Between two opposed racks in a small gripper runs one gear, which makes both jaws move equally. Its axis is upright; heights are above the gripper's base.

- Racks: module 0.5, 20° pressure angle, reference lines 4.15 mm either side of the axis, faces from 9 to 13 mm high.
- Travel: 24 mm each, in opposite directions, in 0.1 s.
- Worst load: 161 N from each rack, both pushing the gear the same way.
- It turns on a fixed, hardened 3 mm pin.
- It rests on a shim whose top is at 9 mm; a block above it starts at 14.2 mm.
- It goes in from below through a 9.57 mm wide pocket, sliding endwise into both racks.
- Greased, 5 to 60 °C, 600 a year.

The racks' lines fix the size. Sixteen teeth give a pitch radius of 4 mm, and a shift of 0.3 × 0.5 = 0.15 mm brings it to the 4.15 mm lines. The shift also strengthens the root, since 16 teeth at 20° would otherwise be slightly undercut. The tip diameter of 9.3 mm passes the pocket.

The tooth load is 161/(4 × 0.5) = 80 MPa, about 230 MPa at the root with a form factor of 2.9. I use 42CrMo4, turned, hobbed and hardened.

The bore is ground to 3.04 mm. Two racks load it with 322 N, or 322/(3 × 4.4) = 24 MPa between its lead-ins, and it keeps 2 mm of metal under the tooth roots. The gear is 5 mm high, so it covers the racks' 4 mm and leaves 0.2 mm under the block. Chamfered tooth ends help it slide into mesh.

The model, in FreeCAD:

```python
"""Pinion, from its underside at z = 0, which lies 9 mm above the gripper's base."""

import math
import FreeCAD as App
import Part
from FreeCAD import Vector

EDGE = 0.3
PLAY = 0.04
MODULE, TEETH, SHIFT, PRESSURE_ANGLE, BACKLASH = 0.5, 16, 0.3, 20, 0.025
PITCH_R, TOOTH_PITCH = MODULE * TEETH / 2, math.pi * MODULE
PINION_D = MODULE * (TEETH + 2 + 2 * SHIFT)
PINION_H = 5
PIN_D = 3
SIDES = (1, -1)


def lead_length(angle, edge=EDGE):
    """Length of a lead-in that stands at this angle to its axis."""
    return edge / math.tan(math.radians(angle))


def seat(d, depth, lead=45, edge=EDGE):
    """A flat-bottomed bore with a lead-in."""
    length = lead_length(lead, edge)
    bore = Part.makeCylinder(d / 2, depth, Vector(0, 0, -depth))
    cone = Part.makeCone(d / 2, d / 2 + edge, length, Vector(0, 0, -length))
    return bore.fuse(cone).removeSplitter()


def flank(radius, side):
    """A point of the involute flank of the pinion's tooth on +x."""
    pressure = math.radians(PRESSURE_ANGLE)
    local = math.acos(min(1, PITCH_R * math.cos(pressure) / radius))
    thickness = TOOTH_PITCH / 2 + 2 * SHIFT * MODULE * math.tan(pressure) - BACKLASH
    angle = thickness / (2 * PITCH_R) + math.tan(pressure) - pressure - math.tan(local) + local
    return Vector(radius * math.cos(angle), side * radius * math.sin(angle), 0)


tip_r, base_r = PINION_D / 2, PITCH_R * math.cos(math.radians(PRESSURE_ANGLE))
root_r = tip_r - 2.25 * MODULE
axis = Vector(0, 0, 1)

# One tooth and the root arc that leads to the next tooth
lines, curves = [], []
for side in SIDES:
    base = flank(base_r, side)
    lines.append(Part.LineSegment(base * (root_r / base_r), base).toShape())
    curve = Part.BSplineCurve()
    curve.interpolate([flank(base_r + (tip_r - base_r) * step / 5, side) for step in range(6)])
    curves.append(curve.toShape())
tip = Part.Arc(flank(tip_r, -1), Vector(tip_r, 0, 0), flank(tip_r, 1)).toShape()
root_start = flank(base_r, 1) * (root_r / base_r)
root_middle = Vector(root_r * math.cos(math.pi / TEETH), root_r * math.sin(math.pi / TEETH), 0)
root_end = App.Rotation(axis, 360 / TEETH).multVec(flank(base_r, -1) * (root_r / base_r))
root = Part.Arc(root_start, root_middle, root_end).toShape()
tooth = [lines[1], curves[1], tip, curves[0], lines[0], root]

edges = [edge.rotated(Vector(), axis, 360 * i / TEETH) for i in range(TEETH) for edge in tooth]
profile = Part.Face(Part.Wire(edges))

pinion = Part.makeCylinder(tip_r + EDGE, PINION_H)
rims = [e for e in pinion.Edges if isinstance(e.Curve, Part.Circle)]
pinion = pinion.makeChamfer(2 * EDGE, rims)  # the teeth slide into mesh
pinion = pinion.common(profile.extrude(Vector(0, 0, PINION_H)))

pin_seat = seat(PIN_D + PLAY, PINION_H)
pinion = pinion.cut(pin_seat.translated(Vector(0, 0, PINION_H)))
pinion = pinion.cut(pin_seat.rotated(Vector(), Vector(1, 0, 0), 180))

result = pinion
Part.show(result)
```
